A slewing ring carries 500 kg of work on our positioner, and it needs a true face to sit on. The housing's back is a welded plate, 806 × 640 × 15.9 mm, too large for our mill. Please design the piece between the two; 20 a year. The ring's fixed race is 320 mm inside and 404 mm outside. It is held by twelve M12 screws on a 356 mm circle, the first at 15 degrees, which reach 23 mm beyond the race's face. Two 10 mm dowels sit on the same circle at 90 and 270 degrees. The rotating race starts 10 mm above the seat. The overturning moment at the seat is 2.4 kN m. A sensor beside the ring limits the outside to 440 mm.

Only the face under the ring has to be flat, so I raise that face and leave the large plate alone. The seat is a flat ring with the fixed race's own diameters, 320 and 404 mm, laser cut from 15.9 mm S235 and welded to the housing.

After welding it is ground to 15.4 mm. Grinding waits until then because the weld would pull a finished face out of true. Then the twelve M12 holes are drilled and tapped right through into the plate behind, and the dowel holes are reamed together with the slewing ring.

The thickness also gives the screws their thread. Their 23 mm would come out behind a 15.9 mm plate; here they end about 8 mm into it. The moment puts 4 × 2,400 / (12 × 0.356) = 2.2 kN on the most loaded screw, little for an M12.

The model, in FreeCAD:

```python
"""Ring seat."""

import math
import FreeCAD as App
import Part
from FreeCAD import Vector

G16 = 15.4
RING_BORE, RING_HUB_D = 320, 404  # slewing ring with outer teeth


def polar(radius, angle):
    return radius * math.cos(math.radians(angle)), radius * math.sin(math.radians(angle))


def circle(count, d, start=0):
    return [polar(d / 2, start + 360 * k / count) for k in range(count)]


INNER_BOLTS = circle(12, 356, 15)
INNER_DOWELS = circle(2, 356, 90)


def drill(points, d, depth):
    return [Part.makeCylinder(d / 2, depth, Vector(u, v, G16 - depth)) for u, v in points]


part = Part.makeCylinder(RING_HUB_D / 2, G16).cut(Part.makeCylinder(RING_BORE / 2, G16))
holes = drill(INNER_BOLTS, 12, G16)  # tapped and reamed with the housing's back
holes += drill(INNER_DOWELS, 10, G16)

result = part.cut(Part.makeCompound(holes))
Part.show(result)
```
